Microplates, 127.76 x 85.48 mm and up to 300 g, rest in a rack between two steel walls 88 mm apart, each plate on a pair of supports. Design the support for the left wall, seen from the open front; 23,800 are needed a year.

The wall is 0.8 mm thick. For each support it has a round 2.7 mm hole, which is the datum, and slots of 3.5 x 2.7 mm lying 35 mm in front of it and behind it. The plate reaches 50.9 mm in front of the datum and 76.9 mm behind. A blade 60 mm wide comes in midway between the walls, lifts the plate by 2.3 mm, of which 0.4 mm may be lost to droop, and draws it out forward. Levels are 23 mm apart and plates up to 16 mm tall. The plate must not creep out as the rack turns, and should centre itself sideways.

At this number a mould pays, and it can form every detail at once. Acetal is slippery and tough, and its pegs can be heat staked, so no screws are needed.

The strip is 104 mm long and 12 mm wide, which leaves 2 mm beside the blade. It is 3 mm thick. From the 23 mm level that leaves 20 mm, or 17.7 mm after the lift, enough for a 16 mm plate.

At the front a nose rises 1.2 mm and stops the plate from creeping out. The blade's lift less droop is 1.9 mm, so the plate clears it by 0.7 mm. Along the wall a ramp, 0.85 mm wide, slides the plate towards the middle.

Three 2.5 mm pegs go through the wall and are staked to 4 mm heads. The middle one locates the strip. The outer ones have 0.5 mm each way in their slots for the moulding's shrinkage. The mould parts through the pegs' axes, so they need no slides.

The model, in build123d:

```python
"""Left ledge."""

from build123d import *

CASSETTE_T = 0.8
OPENING = 88
LEDGE_L = 104
LEDGE_W = 12
LEDGE_T = 3
NOSE_L, NOSE_W, NOSE_H = 2.5, 9, 1.2  # a nose keeps the plate in, and a ramp along the wall centres it
PEG_D, PEG_PITCH, PEG_HEAD, PEG_LEAD = 2.5, 35, (4, 0.9), 0.6
POCKET = (128.6, 86.3)  # it takes the largest plate of ANSI/SLAS 1-2004
AFT = (0, 1, 0)
ON = (Align.CENTER, Align.CENTER, Align.MIN)


def facing(way, points):
    """Places at the points, with z pointing the given way."""
    return [Plane(origin=p, z_dir=way).location for p in points]


def row(middle, pitch, count):
    return [middle + pitch * (k - (count - 1) / 2) for k in range(count)]


def make_ledge(staked=True):
    """As staked through the right wall; as moulded, the pegs are straight, with a lead-in."""
    (head_d, head_h), front, top = PEG_HEAD, LEDGE_L / 2, LEDGE_T / 2
    with BuildPart() as ledge:
        with BuildSketch() as strip:
            Rectangle(LEDGE_L, LEDGE_W, align=(Align.CENTER, Align.MAX))
            chamfer(strip.vertices().group_by(Axis.Y)[0].sort_by(Axis.X)[0], 2)
        extrude(amount=top, both=True)
        with BuildSketch(Plane.YZ):
            Polygon((0, top), (0, top + NOSE_H), ((POCKET[1] - OPENING) / 2, top), align=None)
        extrude(amount=front, both=True)
        with BuildSketch(Plane.XZ.offset(LEDGE_W - NOSE_W)):
            Polygon((front, -top), (front + NOSE_L, -top), (front + NOSE_L, top - 0.5), (front + 1, top + NOSE_H), (front + 0.2, top + NOSE_H), (front, top), align=None)
        extrude(amount=NOSE_W)
        with Locations(*facing(AFT, [(x, 0, 0) for x in row(0, PEG_PITCH, 3)])):
            shank = CASSETTE_T + (0 if staked else head_h * (head_d / PEG_D) ** 2 - 0.6 * PEG_LEAD)
            Cylinder(PEG_D / 2, shank, align=ON)
            with Locations((0, 0, shank)):
                Cylinder(head_d / 2, head_h, align=ON) if staked else Cone(PEG_D / 2, PEG_D / 2 - PEG_LEAD, PEG_LEAD, align=ON)
    return ledge.part


staked = True

result = make_ledge(staked).mirror(Plane.YZ)
```
